Inside a circuit breaker, a link carries the push of the handle's crank to a latch, and up to about 25 N runs through it each time the contacts close. It turns in two parallel blind holes of 1.7 mm diameter whose axes are 6.26 mm apart; measured across the breaker from its middle plane, both holes end at 1.8 mm, the latch's opens at 3.7 mm and the handle's at 5.15 mm, and the cover's inner wall stands at 7.45 mm. The latch lies next to live metal, 500,000 links are needed a year, and the line can only drop the part in from the cover's side.

Both holes open toward the cover, so a U of wire drops straight in and the cover keeps it there. I bend it from 1.5 mm hard-drawn stainless wire, which has 0.2 mm of play in the holes.

The legs end at 2 mm, just short of the holes' bottoms, and engage the latch by 1.7 mm. The back's outer side lies at 7.25 mm, 0.2 mm from the cover, and its inner side clears the handle by 0.6 mm. The bends have a middle radius of 1.6 mm, just over one wire.

The push acts about 3.65 mm from the back's middle line. That gives 25 x 3.65 = 91 N mm and 91 / 0.33 = 275 MPa, well within hard-drawn wire. A flat plate with two pressed pins would do the same job with three pieces.

The model, in build123d:

```python
"""Link."""

from build123d import *

X = Vector(1, 0, 0)


def polar(radius, angle):
    return X.rotate(Axis.Z, angle) * radius


HANDLE_AT = Vector(0, 58.5)
PIVOT = Vector(-11, 43.5)  # the main axle
CRANK_R = 4.3
CRANK_OFF = 278
ARM = 10
ARM_OFF = 80
EYE = polar(ARM, ARM_OFF)  # the latch pin, from the main axle
KNEE = polar(4, -14)
CRANK = HANDLE_AT + polar(CRANK_R, CRANK_OFF)
LINK = PIVOT + EYE + KNEE - CRANK
LINK_D, LINK_BEND, LINK_BACK, LINK_TIP = 1.5, 1.6, 6.5, 2

with BuildPart() as part:
    with BuildLine(Plane.XZ):
        FilletPolyline((0, LINK_TIP), (0, LINK_BACK), (LINK.length, LINK_BACK), (LINK.length, LINK_TIP), radius=LINK_BEND)
    with BuildSketch(Plane.XY.offset(LINK_TIP)):
        Circle(LINK_D / 2)
    sweep()

result = part.part
```
